In a robot's shoulder and elbow a hub turns between two cheeks. A gear carries it on the left; on the right it needs a fixed journal for a ball bearing, 95 × 120 × 13 mm, already pressed into the hub. Take the cheek's outer face as z = 0, with z pointing outward. The cheek is 9.5 mm thick, with a 96 mm H7 bore and six M4 threads on a 104 mm circle, at the bottom of a 112 mm opening. The bearing lies from z −25 to −12, and its axis may be 0.13 mm off the bore's. A cable sleeve of 87.8 mm outside diameter passes through the middle. The bearing loads the journal with up to 2.8 kN across its axis. Fitters must be able to pull it out again; 4000 are needed a year.

The bearing's place is fixed by the hub, so the journal has to follow it and not the cheek. Its pilot is 0.3 mm smaller than the 96 mm bore, which lets it shift 0.15 mm any way. It is pushed into the bearing first and screwed down afterwards.

Friction under the flange then holds it: six M4 screws at about 5 kN each and a friction of 0.15 give 4.5 kN against 2.8 kN.

The sleeve needs an 88 mm bore, which leaves a wall of only 3.5 mm under the bearing, so I turn it from C45 steel and grind the seat. The seat is 0.02 mm under 95 mm, so the inner ring slides on by hand. A short cone leads from seat to pilot. The flange is 111 mm across and 4 mm thick, and two tapped holes between the screws jack it off the cheek.

The model, in build123d:

```python
"""Support journal."""

import math
from collections import namedtuple
from build123d import *

LEAD = 0.5
BEARING_61819 = (95, 120, 13)
PITCH = {3: 0.5, 4: 0.7, 5: 0.8, 6: 1, 8: 1.25, 10: 1.5, 12: 1.75}
CLEAR = {3: 3.4, 4: 4.5, 5: 5.5, 10: 11}
COUNTERBORE = {CLEAR[4]: 8, CLEAR[5]: 9.5}
CHEEK_WALL = 9.5
FIT = 0.02  # what comes off the bearing's seat
JOURNAL_PLAY = 0.3
JOURNAL_D, JOURNAL_T, JOURNAL_PILOT, JOURNAL_PCD, JOURNAL_BORE, JOURNAL_SCREW = 111, 4, 96, 104, 88, 4
HUB_SUNK = 0.5


def level(z=0, way=1, x=0):
    """A plane at z whose normal points up (1) or down (-1)."""
    return Plane((x, 0, z), x_dir=(1, 0, 0), z_dir=(0, 0, way))


def circle_of(pcd, count, start=0):
    return [(pcd / 2 * math.cos(a := math.radians(start + 360 * k / count)), pcd / 2 * math.sin(a)) for k in range(count)]


def outline(points, radius=0):
    """A face in XY through the corners (x, y) or (x, y, radius)."""
    face = Face(Wire.make_polygon([p[:2] for p in points]))
    for p in points:
        if r := p[2] if len(p) > 2 else radius:
            face = face.fillet_2d(r, [min(face.vertices(), key=lambda v: math.hypot(v.X - p[0], v.Y - p[1]))])
    return face


def moved(plane, u, v):
    return Plane(plane.from_local_coords((u, v, 0)), x_dir=plane.x_dir, z_dir=plane.z_dir)


def turned(profile, plane=Plane.XY):
    """A round solid about the plane's normal, from corners (radius, height) or (radius, height, fillet)."""
    return plane * Solid.revolve(Plane.XZ * outline(profile), 360, Axis.Z)


Holes = namedtuple("Holes", "plane spots d deep kind pitch sunk", defaults=(None, 0))


def drilled(rows):
    """What drills and taps take out. Threads are plain, at the major diameter."""
    cuts = []
    for plane, spots, d, deep, kind, pitch, sunk in rows:
        profile = [(0, 0.01), (d / 2, 0.01), (d / 2, -deep), (0, -deep)]
        if kind == "tap":
            core, floor = (d - (pitch or PITCH[d])) / 2, -deep - 2 * (pitch or PITCH[d])
            profile[3:] = [(core, -deep), (core, floor), (0, floor - 0.6 * core)]
        elif kind == "ream":
            core = d / 2 - (0.1 if d < 13 else 0.25)
            profile[3:] = [(core, -deep), (core, -deep - 1), (0, -deep - 1 - 0.6 * core)]
        elif kind == "ream to floor":
            profile[3:] = [(d / 2 - 0.25, -deep), (0, -deep - 0.6 * (d / 2 - 0.25))]
        if sunk:
            profile[1:2] = [(COUNTERBORE[d] / 2, 0.01), (COUNTERBORE[d] / 2, -sunk), (d / 2, -sunk)]
        cuts += [turned(profile, moved(plane, *spot)) for spot in spots]
    return cuts


def stepped(steps, bores=(), edge=LEAD, tip=()):
    """The half section of a turned piece from its outside steps and its bores, each (diameter, from, to) in rising z; its outer edges are chamfered.
    tip: the corners of a stud or a recess on a solid piece's last face."""
    out = [(d / 2, z) for d, a, b in steps for z in (a, b)]
    inner = [(d / 2, z) for d, a, b in bores for z in (a, b)] or [(0, out[0][1]), (0, out[-1][1])]
    ring, profile = out + inner[::-1], []
    for before, p, after in zip(ring[-1:] + ring, ring, ring[1:] + ring[:1]):
        a, b = Vector(*before) - Vector(*p), Vector(*after) - Vector(*p)
        cut = min(edge, 0.4 * a.length, 0.4 * b.length) if p[0] and a.cross(b).Z < 0 else 0
        profile += [tuple(Vector(*p) + way.normalized() * cut)[:2] for way in (a, b)] if cut else [p]
    return [*profile[:-2], *tip, profile[-1]] if tip else profile


JOURNAL_SPOTS = circle_of(JOURNAL_PCD, 6, 30)  # the harness leaves between two of them


def half(profile):
    return Plane.XZ * outline(profile)


JOURNAL_SEAT, JOURNAL_END = 0.5 - CHEEK_WALL, -CHEEK_WALL - 2 - HUB_SUNK - BEARING_61819[2]
JOURNAL_FIT = (BEARING_61819[0] - FIT, JOURNAL_END, JOURNAL_SEAT)
JOURNAL = stepped([JOURNAL_FIT, (JOURNAL_PILOT - JOURNAL_PLAY, JOURNAL_SEAT, 0), (JOURNAL_D, 0, JOURNAL_T)], [(JOURNAL_BORE, JOURNAL_END, JOURNAL_T)], 0.5)
JOURNAL[3:5] = [((JOURNAL_PILOT - JOURNAL_PLAY) / 2, JOURNAL_SEAT + 1)]  # a cone leads from the bearing's seat to the pilot
JOURNAL_HOLES = dict(screws=Holes(level(JOURNAL_T), JOURNAL_SPOTS, CLEAR[JOURNAL_SCREW], JOURNAL_T + 0.01, "clear"),
                     jacks=Holes(level(JOURNAL_T), circle_of(JOURNAL_PCD, 2), JOURNAL_SCREW, JOURNAL_T + 0.01, "tap through"))

with BuildPart() as journal:
    revolve(half(JOURNAL), Axis.Z)
    add(drilled(JOURNAL_HOLES.values()), mode=Mode.SUBTRACT)

result = journal.part
```
